- Covers the rear half of a self-driving cart's base. Datum: the cart's middle, at floor level.
- Follows a top plate of 580 x 800 mm with 84 mm corner radii, whose underside is 307 mm up. A like cover for the front half meets it at the cart's middle.
- Laser scanners look out below it: keep everything under 200 mm clear.
- Lugs with M5 threads wait 289 mm up: one on each side, 130 mm behind the middle, and two at the rear, 135 mm either side of the centre line.
- The battery switch's round shroud, 60 mm across, ends flush with the rear face, 78 mm to the left of the centre line as seen from behind, and 266 mm up. Its key is turned from outside.
- A light strip on each side has its lead 50 mm behind the middle, 300.5 mm up.
- Knocks, wet cleaning; 40 a year.

One U-shaped sheet covers both sides and the back, so there is no seam at the corners, where knocks land. It is 2 mm aluminium, laser-cut flat with all its holes, then rolled at two corners and powder coated.

- **Corners.** The outside radius of 84 mm follows the top plate. So large a radius is rolled, not folded.
- **Height.** The sheet runs from 204 to 306.5 mm. That keeps the scanners' view free and leaves a 0.5 mm seam under the plate. Each end stops 0.5 mm short of the middle, so the two covers don't rub.
- **Switch port, 63 mm.** It clears the shroud by 1.5 mm all round. The switch stays on the cart when the cover is pulled off backwards, and its key can be drawn first.
- **Screws.** Four 5.5 mm holes meet the lugs.
- **Light leads.** A 4 mm hole on each side lies behind the strip, which hides it.
- **Edges.** The rims, the ends and the switch port are broken by 0.3 mm before coating, for the hands that lift it.

The part in FreeCAD (millimetres):

```python
"""Rear skirt. The origin is the cart's middle at floor level, z up; the cover is drawn with its back toward -y, and is turned half round about z to stand at the cart's rear, +y."""

import math
import FreeCAD as App
import Part
from FreeCAD import Vector

BASE_H = 312
SEAM = 0.5
BASE_W, BASE_L, BASE_CORNER, TOP_T, COVER_T = 580, 800, 84, 5, 2
SKIRT_Z = (204, BASE_H - TOP_T - SEAM)
COVER_LUG_HOLE = 18
COVER_LUG_X = 135
COVER_LUG_Y = 130
ISOLATOR_X, ISOLATOR_Z, ISOLATOR_WINDOW = 78, 266, 63  # the battery switch; window is the port's width
CLEAR = {2: 2.4, 2.5: 2.9, 3: 3.4, 4: 4.5, 5: 5.5, 6: 6.6, 8: 9, 10: 11}
EDGE_BREAK = 0.3  # on the cut edges of panels, covers and plates that a hand meets


def hole(mouth, out, d):
    """A cutter through the sheet, from its mouth on the outer face; out is the way that face looks."""
    return Part.makeCylinder(d / 2, COVER_T + 1, mouth + out * 0.5, out * -1)


STRIP_Y = -160
STRIP_Z = SKIRT_Z[1] - 6


def cover_side(inset):
    """One side of the bent sheet's section, from end to end, and its two end points."""
    x, y, r = BASE_W / 2 - inset, BASE_L / 2 - inset, BASE_CORNER - inset
    z = SKIRT_Z[0]
    k = r * (1 - math.sqrt(0.5))
    start, end = Vector(-x, -SEAM, z), Vector(x, -SEAM, z)
    a, b = Vector(-x, -y + r, z), Vector(-x + r, -y, z)
    c, d = Vector(x - r, -y, z), Vector(x, -y + r, z)
    edges = [
        Part.LineSegment(start, a).toShape(),
        Part.Arc(a, Vector(-x + k, -y + k, z), b).toShape(),
        Part.LineSegment(b, c).toShape(),
        Part.Arc(c, Vector(x - k, -y + k, z), d).toShape(),
        Part.LineSegment(d, end).toShape(),
    ]
    return edges, start, end


def cover_screws(z):
    """On the outer face as drawn, toward -y, each with the way it looks out."""
    x, y = BASE_W / 2, BASE_L / 2
    return [
        (Vector(-x, -COVER_LUG_Y, z), Vector(-1, 0, 0)),
        *[(Vector(s * COVER_LUG_X, -y, z), Vector(0, -1, 0)) for s in (-1, 1)],
        (Vector(x, -COVER_LUG_Y, z), Vector(1, 0, 0)),
    ]


SKIRT_SCREW_Z = BASE_H - TOP_T - COVER_LUG_HOLE

outer, outer_start, outer_end = cover_side(0)
inner, inner_start, inner_end = cover_side(COVER_T)
ends = [
    Part.LineSegment(outer_start, inner_start).toShape(),
    Part.LineSegment(outer_end, inner_end).toShape(),
]
section = Part.Face(Part.Wire(Part.sortEdges(outer + inner + ends)[0]))
cover = section.extrude(Vector(0, 0, SKIRT_Z[1] - SKIRT_Z[0]))
cover = cover.cut(hole(Vector(-ISOLATOR_X, -BASE_L / 2, ISOLATOR_Z), Vector(0, -1, 0), ISOLATOR_WINDOW))

# the rims of the lowest and the highest face, of the end faces, and of the port
rims = [
    e for e in cover.Edges
    if min(abs(e.CenterOfMass.z - z) for z in SKIRT_Z) < 0.01
    or abs(e.CenterOfMass.y + SEAM) < 0.01
    or e.isClosed()
]
cover = cover.makeChamfer(EDGE_BREAK, rims)

cutters = [hole(mouth, out, CLEAR[5]) for mouth, out in cover_screws(SKIRT_SCREW_Z)]
# the light strips' leads
cutters += [hole(Vector(s * BASE_W / 2, STRIP_Y + 110, STRIP_Z), Vector(s, 0, 0), 4) for s in (-1, 1)]
for cutter in cutters:
    cover = cover.cut(cutter)

result = cover
Part.show(result)
```
